- Insulating body of a shielded network plug: guides eight wires to their contacts, grips the cable jacket, latches in the jack.
- Datum, mm: x back from the body's front above the contacts (the latch's nose stands 0.85 ahead of it), z up from its contact face.
- Jack: section 11.68 × 6.6; stop faces x 1.2; latch shoulders 6.1 wide at x 7.09, free below z 8.36; lever 3.25 wide.
- Contacts: eight at 1.02 pitch, centred on x 2.9, 0.4 thick, shanks 3.2 long with barbs, pressed up from below.
- Screen: 0.2 sheet, flush from x 7.7 (top), 8.2 (sides) and 10.2 (bottom); side tongues reach x 5.6; side notches from x 19.7. Its strap under the floor, x 15 to 18, arches 1.3 inward at crimping and stays. Its top folds down behind the roof, x 21.8 to 22.2 and 8.4 wide, and from there two legs, 3.0 across both, run forward at z 5.8 to x 15.
- Sleeve: stops on the rear face, x 23.
- Cable 4.57 to 5.84; wires 0.81 to 0.97, order visible.
- 50 N cable pull, 750 matings, 85 °C, V-0.
- Walls under 1.0 must be short or narrow.
- 2,000,000 a year.

The wires must be seen and the latch must bend, so I choose clear V-0 polycarbonate, injection moulded with slides for the cavity, the latch's root and the pockets for the screen's side tongues.

A 0.97 wire needs a 1.04 channel, wider than the pitch. Blunt ridges with a 0.62 gap separate the wires, and a 0.81 wire can't slip through. The contact slots are 0.39 wide and pinch the blades. A well 2.0 long opens the thin walls between them.

The latch's leaf is 0.56 thick, with a bead under its knee to help it fill. A rib stops the lever on the screen at 14.5°. Strain there is 1.9 to 2.8%, so the 750 matings need a test.

The strap's rise drives a flap in the floor, 8 wide on two 0.34 webs, which swings 16° and presses the jacket against a closed part of the roof. Behind that, the roof's crown is open for the screen's two legs. Ramped lugs at the rear catch the screen's notches.

The part in CadQuery (millimetres):

```python
"""Housing."""

from math import radians, tan
import cadquery as cq

DRAFT = 0.5
SLOPE = tan(radians(DRAFT))
WIDTH = 11.68
HEIGHT = 6.6
WAYS, PITCH, GROOVE_W = 8, 1.02, 0.56
ROW = [(n - (WAYS - 1) / 2) * PITCH for n in range(WAYS)]
LATCH_W, LEVER_W = 6.1, 3.25
RAIL_X, LATCH_REACH = 1.2, 5.89  # the jack stops the plug on the fronts of the two rails, from which the standard measures the latch
SHOULDER_X = RAIL_X + LATCH_REACH
LENGTH, LEDGE_Z = 23.0, 5.2
BROW_Z, SET_BACK = 3.8, 0.1  # the comb's front lies a little behind the brow over it
STEP_X, STEP_H = 4.4, 0.25  # the underside steps up along the comb, far enough to keep the ribs low
RAIL_R, CHIN_R, EDGE_R, CORE_R, REAR_R = 0.9, 0.7, 0.2, 0.7, 0.6
NOSE_X, NOSE_Z, NOSE_TOP, NOSE_R = -0.85, 4.6, 7.8, 0.8
HOLLOW_W, HOLLOW_DEPTH = 3.2, 0.4
DIMPLE_W, DIMPLE_Z, DIMPLE_DEPTH = 1.1, 5.9, 0.15
GROOVE_END, GROOVE_TOP, GROOVE_R = 4.75, 2.1, 0.2
GROOVE_X, SPRING_ANGLE = 0.5, 24  # the grooves clear the jack's steepest springs, then run shallow up the front
WELL_L, WELL_MOUTH = 2.0, 3.3  # the thin walls between the blades are open in the middle, and each blade runs in a guide at either end
POCKET_X, POCKET_DEPTH, LUG_RAMP, HEEL_RAMP = 5.2, 0.45, 0.6, 0.8
CHANNEL_D, CHANNEL_X, CHANNEL_Z = 1.04, 0.7, 4.2  # for wires of 0.81 to 0.97
RIDGE_GAP, CONE_D, CONE_X = 0.62, 1.4, (6.0, 7.5)  # the ridges between the wires run out to points in the channels' coned mouths
FUNNEL_X = (6.5, 11.5)  # the jacket goes in as far as its wide end
CAVITY_W, FLOOR, CEILING = 9.1, 1.27, 5.2  # as far as the anvil, trough and vault pass cable of 4.57 round, and of 5.84 pressed oval by a fifth
FLOOR_R, CEILING_R = 0.5, 0.7
VAULT = [(0.4, 1.05), (3.6, 2.3), (3.6, 4.7), (1.9, 5.8), (1.9, HEIGHT)]
ANVIL_Z, ANVIL_END, ANVIL_RAMP = 5.25, 14.8, 0.5  # over the clamp's edge the roof is closed and backs the jacket's flattened end
FLARE_X, FLARE_ANGLE = 22.2, 20  # lead-in at the mouth
CORING_W, CORING = 8.2, [(5.8, 0), (6.0, 2.2), (7.0, 2.2), (9.2, 0)]  # behind the comb
CLAMP_X = 14.2
CLAMP_ROOT = 20.4
CLAMP_W = 8.0
WEB_T, WEB_L, WEB_GAP = 0.32, 1.3, 2.4
SLIT, WINDOW_R = 0.5, 0.3
WINDOW_W = CLAMP_W + 2 * SLIT
ROOT_X, ROOT_R, LEAF_T = 1.5, 0.42, 0.56  # the leaf's round root lies deep in the nose, to give back the length that the bead stiffens
KNEE_X, LEAF_R, LEAF_END = 3.4, 4, (5.1, 8.25)
BEAD_X, BEAD_Z, BEAD_D, BEAD_BLEND, BEAD_L = 3.7, 7.3, 1.1, 0.3, 5.4  # a blended bead under the knee, short of both edges, feeds the thin leaf
HUMP, SHOULDER_Z, SHOULDER_LEAN = (6.2, 9.2), (8.05, 9.35), 0.2  # leaning, it swings clear in the shortest jack
FOOT_R = 0.4  # where the shoulders and the lever rise from the leaf
LEVER_TOP = [(15.4, 12.2, 0.3), (10.8, 10.5, 20), (5.8, 9.25, 0.3)]  # (x, z, corner radius)
LEVER_UNDER = [(11.0, 9.35, 20), (15.7, 11.15, 0.4)]
STOP_RIB_W, STOP_RIB_END = 1.2, (8.3, 8.06)  # meets the shield just past release, so that the leaf can't be overbent
BLADE_L = 3.4
BLADE_X = 2.9
HEAD_H = 1.3
SLOT_L, SLOT_W, SLOT_Z, SLOT_LEAD = 3.2, 0.39, 1.0, 0.06  # it pinches the blade's faces
SHEET = 0.2
TRIM_R = 0.2
PLAY = 0.02
ROOM = 0.15
SKIN = SHEET + PLAY
ROOF = HEIGHT - SKIN
TOP_X, SIDE_X, BOTTOM_X = 7.7, 8.2, 10.2  # front edges
SIDE_END = 21.5
RELIEF_Z = 0.9
TONGUE_W = 2.4
TONGUE_X = 6.8
NOTCH_X, NOTCH_Z = 19.7, (1.7, 4.6)
TAB_X = 21.8
TAB_Y = 4.2
CUT_BACK_Y = TAB_Y + SKIN + ROOM  # in the housing's roof: the folds stay clear while the sides spread over the lugs


def rounded(corners):
    """A sketch from (x, y, radius) corners; those without a radius stay sharp."""
    points = [c[:2] for c in corners]
    outline = cq.Sketch().polygon([*points, points[0]])
    for x, y, *r in corners:
        if any(r):
            outline = outline.vertices(cq.selectors.NearestToPointSelector((x, y, 0))).fillet(r[0]).reset()
    return outline


def across(corners, width):
    """A side view's outline, extruded to a width centred on the plug."""
    return cq.Workplane("XZ", origin=(0, width / 2, 0)).placeSketch(rounded(corners)).extrude(width)


def cable_room():
    """Flared cavity with its trough, vault and anvil, funnel and eight wire channels, all open to the rear."""

    def throat(x):
        w, h = ROW[-1] + RIDGE_GAP / 2, RIDGE_GAP / 2
        return rounded([(-w, CHANNEL_Z - h, EDGE_R), (w, CHANNEL_Z - h, EDGE_R), (w, CHANNEL_Z + h, EDGE_R),
                        (-w, CHANNEL_Z + h, EDGE_R)]).moved(cq.Location((0, 0, x)))

    def cavity(x, grow):
        w, low, high = CAVITY_W / 2 + grow, FLOOR - grow, CEILING + grow
        return rounded([(-w, low, FLOOR_R + grow), (w, low, FLOOR_R + grow), (w, high, CEILING_R + grow),
                        (-w, high, CEILING_R + grow)]).moved(cq.Location((0, 0, x)))

    room = (
        cq.Workplane("YZ")
        .placeSketch(
            throat(CHANNEL_X),
            throat(FUNNEL_X[0]),
            cavity(FUNNEL_X[1], -SLOPE * (FLARE_X - FUNNEL_X[1])),
            cavity(FLARE_X, 0),
            cavity(LENGTH, (LENGTH - FLARE_X) * tan(radians(FLARE_ANGLE))),
        )
        .loft(ruled=True)
    )

    # Drafted trough and vault, ramped at the front and closed over the anvil
    outline = VAULT + [(-y, z) for y, z in reversed(VAULT)]
    depth = LENGTH - FUNNEL_X[0]
    mouth = cq.Wire.makePolygon([cq.Vector(LENGTH, y, z) for y, z in outline], close=True)
    end = mouth.offset2D(-SLOPE * depth, "intersection")[0].translate(cq.Vector(-depth, 0, 0))
    vault = cq.Workplane(obj=cq.Solid.makeLoft([mouth, end], True)).intersect(
        across([(FUNNEL_X[1] - (CEILING - FLOOR) / 2, (CEILING + FLOOR) / 2), (FUNNEL_X[1] + FLOOR, 0), (LENGTH, 0),
                (LENGTH, 2 * HEIGHT), (ANVIL_END, 2 * HEIGHT), (ANVIL_END, ANVIL_Z + ANVIL_RAMP),
                (ANVIL_END - ANVIL_RAMP, ANVIL_Z), (FUNNEL_X[1] + ANVIL_Z - CEILING, ANVIL_Z)], CAVITY_W)
    )
    room = room.union(vault)

    channel = (
        cq.Workplane("XY")
        .polyline([(CHANNEL_X, 0), (FUNNEL_X[1], 0), (FUNNEL_X[1], CONE_D / 2), (CONE_X[1], CONE_D / 2),
                   (CONE_X[0], CHANNEL_D / 2), (CHANNEL_X, CHANNEL_D / 2)])
        .close()
        .revolve(360, (0, 0, 0), (1, 0, 0))
    )
    for y in ROW:
        room = room.union(channel.translate((0, y, CHANNEL_Z)))
    return room


def latch_and_nose():
    """Solid nose, spring leaf with its two shoulders, and finger lever."""
    heel, leaf_end, under = (SHOULDER_X, SHOULDER_Z[0], 0), (LEAF_END[0], LEAF_END[1] - LEAF_T, 0), NOSE_TOP - LEAF_T
    latch = across([(NOSE_X, NOSE_Z, 0), (KNEE_X, NOSE_Z, 0), (KNEE_X, ROOF, 0), (ROOT_X, ROOF, ROOT_R), (ROOT_X, under, ROOT_R),
                    (KNEE_X, under, 0), leaf_end, heel, (SHOULDER_X - SHOULDER_LEAN, SHOULDER_Z[1], EDGE_R), (*HUMP, NOSE_R),
                    (*LEAF_END, FOOT_R), (KNEE_X, NOSE_TOP, LEAF_R), (NOSE_X, NOSE_TOP, NOSE_R)], LATCH_W)
    rod = (
        cq.Workplane(cq.Plane(origin=(BEAD_X, BEAD_L / 2, BEAD_Z), xDir=(0, 0, 1), normal=(0, -1, 0)))
        .circle(BEAD_D / 2)
        .extrude(BEAD_L)
    )
    bead = (
        across([(ROOT_X, under), (KNEE_X, under), leaf_end[:2], LEAF_END, (KNEE_X, NOSE_TOP), (ROOT_X, NOSE_TOP)], BEAD_L)
        .union(rod)
        .edges("|Y")
        .edges(cq.selectors.BoxSelector((BEAD_X - BEAD_D, -BEAD_L, BEAD_Z - BEAD_BLEND),
                                        (BEAD_X + BEAD_D, BEAD_L, BEAD_Z + BEAD_BLEND)))
        .fillet(BEAD_BLEND)
    )
    lever = across([(KNEE_X, NOSE_TOP, 0), leaf_end, heel, *LEVER_UNDER, *LEVER_TOP, (*LEAF_END, FOOT_R)], LEVER_W)
    stop_rib = across([heel[:2], STOP_RIB_END, (STOP_RIB_END[0], SHOULDER_Z[1])], STOP_RIB_W)
    latch = latch.union(bead).union(lever).union(stop_rib)
    # Hollow in the nose, and the dimple in it
    hollow = cq.Workplane("XY", origin=(NOSE_X, 0, LEDGE_Z)).box(HOLLOW_DEPTH, HOLLOW_W, HEIGHT, centered=(False, True, False))
    dimple = (
        cq.Workplane("YZ", origin=(NOSE_X, 0, DIMPLE_Z + HEIGHT / 2))
        .slot2D(HEIGHT, DIMPLE_W, 90)
        .extrude(HOLLOW_DEPTH + DIMPLE_DEPTH)
    )
    return latch.cut(hollow).cut(dimple)


def comb_groove():
    """The way for one of the jack's springs: its rounded floor rises toward the front."""
    front = BLADE_X - BLADE_L / 2
    brink = SLOT_Z + (front - GROOVE_X) * tan(radians(SPRING_ANGLE))
    return (
        across([(0, 0, 0), (GROOVE_END, 0, 0), (GROOVE_END, SLOT_Z, 0), (front, SLOT_Z, GROOVE_R), (GROOVE_X, brink, GROOVE_R),
                (GROOVE_X, GROOVE_TOP, 0), (0, GROOVE_TOP, 0)], GROOVE_W)
        .faces("|Y")
        .edges()
        .filter(lambda e: min(e.Center().x, e.Center().z) > ROOM)
        .fillet(GROOVE_R)
    )


side, core = WIDTH / 2, WIDTH / 2 - SKIN
top_x, side_x, bottom_x = TOP_X - PLAY, SIDE_X - PLAY, BOTTOM_X - PLAY

# Full-size front, which guides the plug in the jack and stops the shield
housing = (
    across([(SLOPE * LEDGE_Z, STEP_H, CHIN_R), (STEP_X, STEP_H, 0), (STEP_X + STEP_H, 0, 0), (bottom_x, 0, 0), (bottom_x, SKIN, 0),
            (bottom_x - HEEL_RAMP, RELIEF_Z - ROOM, 0), (side_x, RELIEF_Z - ROOM, 0), (side_x, HEIGHT - RELIEF_Z, 0),
            (top_x, HEIGHT - RELIEF_Z, 0), (top_x, HEIGHT, 0), (RAIL_X, HEIGHT, RAIL_R), (RAIL_X, LEDGE_Z, 0), (0, LEDGE_Z, 0)], WIDTH)
    .edges()
    .filter(lambda e: abs(e.Center().y) > core and e.Center().x < TONGUE_X)
    .fillet(EDGE_R)
)
housing = housing.cut(
    across([(-SET_BACK, 0), (SET_BACK + SLOPE * BROW_Z, 0), (SET_BACK, BROW_Z), (-SET_BACK, BROW_Z)], 2 * WIDTH)
)

# Rear, one sheet smaller all round
rear = (
    cq.Workplane("XY", origin=(TONGUE_X, 0, SKIN))
    .box(LENGTH - TONGUE_X, 2 * core, ROOF - SKIN, centered=(False, True, False))
    .edges("|X")
    .fillet(CORE_R)
    .faces(">X")
    .edges()
    .fillet(REAR_R)
)
housing = housing.union(rear)

# Pockets for the shield's tongues
pockets = (
    cq.Workplane("XY", origin=(0, 0, HEIGHT / 2 - TONGUE_W / 2 - ROOM))
    .polyline([(POCKET_X, side), (POCKET_X, core - POCKET_DEPTH), (TONGUE_X, core), (SIDE_END, core), (SIDE_END, side)])
    .close()
    .extrude(TONGUE_W + 2 * ROOM)
    .mirror("XZ", union=True)
)
housing = housing.cut(pockets)

# Ramped lugs that catch in the shield's notches
lugs = (
    cq.Workplane("XY", origin=(0, 0, NOTCH_Z[0] + TRIM_R))
    .polyline([(NOTCH_X + ROOM, core), (SIDE_END, core), (SIDE_END - LUG_RAMP, side), (NOTCH_X + ROOM, side)])
    .close()
    .extrude(NOTCH_Z[1] - NOTCH_Z[0] - 2 * TRIM_R)
    .mirror("XZ", union=True)
)
housing = housing.union(lugs)

# Drafted trench under the latch, and the roof cut back for the shield's folds
housing = housing.cut(
    across([(0, ROOF), (KNEE_X, ROOF), (LENGTH, ROOF - SLOPE * (LENGTH - KNEE_X)), (LENGTH, HEIGHT), (0, HEIGHT)], LATCH_W)
)
housing = housing.cut(
    cq.Workplane("XY", origin=(TAB_X, 0, HEIGHT / 2)).box(LENGTH, 2 * CUT_BACK_Y, HEIGHT, centered=(False, True, False))
)

housing = housing.union(latch_and_nose()).cut(cable_room())
groove = comb_groove()
for y in ROW:
    housing = housing.cut(groove.translate((0, y, 0)))

# The blades' slots into the channels, their lead-ins, the well across them and the coring behind them
mouth = SLOT_Z - GROOVE_R
blades = cq.Workplane("XY", origin=(BLADE_X, 0, mouth)).pushPoints([(0, y) for y in ROW])
slots = blades.rect(SLOT_L, SLOT_W).extrude(CHANNEL_Z - mouth, taper=DRAFT)
housing = housing.cut(slots)
lead_ins = (
    cq.Workplane("XY", origin=(BLADE_X, 0, mouth))
    .pushPoints([(0, y) for y in ROW])
    .rect(SLOT_L + 2 * SLOT_LEAD, SLOT_W + 2 * SLOT_LEAD)
    .extrude(4 * SLOT_LEAD, taper=FLARE_ANGLE)
)
housing = housing.cut(lead_ins)
half = [(WELL_MOUTH / 2, 0), (WELL_L / 2 + SLOPE * CHANNEL_Z, HEAD_H), (WELL_L / 2, CHANNEL_Z)]
well = across([(BLADE_X + x, z) for x, z in half] + [(BLADE_X - x, z) for x, z in reversed(half)], 2 * ROW[-1])
housing = housing.cut(well).cut(across(CORING, CORING_W))

# Jacket clamp: a flap on two hinge webs, free on three sides in a closed window
flap = cq.Workplane("XY", origin=(CLAMP_X, 0, 0)).box(CLAMP_ROOT - CLAMP_X, CLAMP_W, HEIGHT / 2, centered=(False, True, False))
web_gap = cq.Workplane("XY", origin=(CLAMP_ROOT - WEB_L, 0, 0)).box(WEB_L, WEB_GAP, HEIGHT / 2, centered=(False, True, False))
window = (
    cq.Workplane("XY", origin=(CLAMP_X - SLIT, 0, 0))
    .box(CLAMP_ROOT - CLAMP_X + SLIT, WINDOW_W, HEIGHT / 2, centered=(False, True, False))
    .edges("|Z")
    .fillet(WINDOW_R)
    .cut(flap)
    .union(web_gap)
)
housing = housing.cut(window)
housing = housing.cut(
    cq.Workplane("XY", origin=(CLAMP_ROOT - WEB_L, 0, 0)).box(WEB_L, CLAMP_W, FLOOR - WEB_T, centered=(False, True, False))
)

result = housing
```
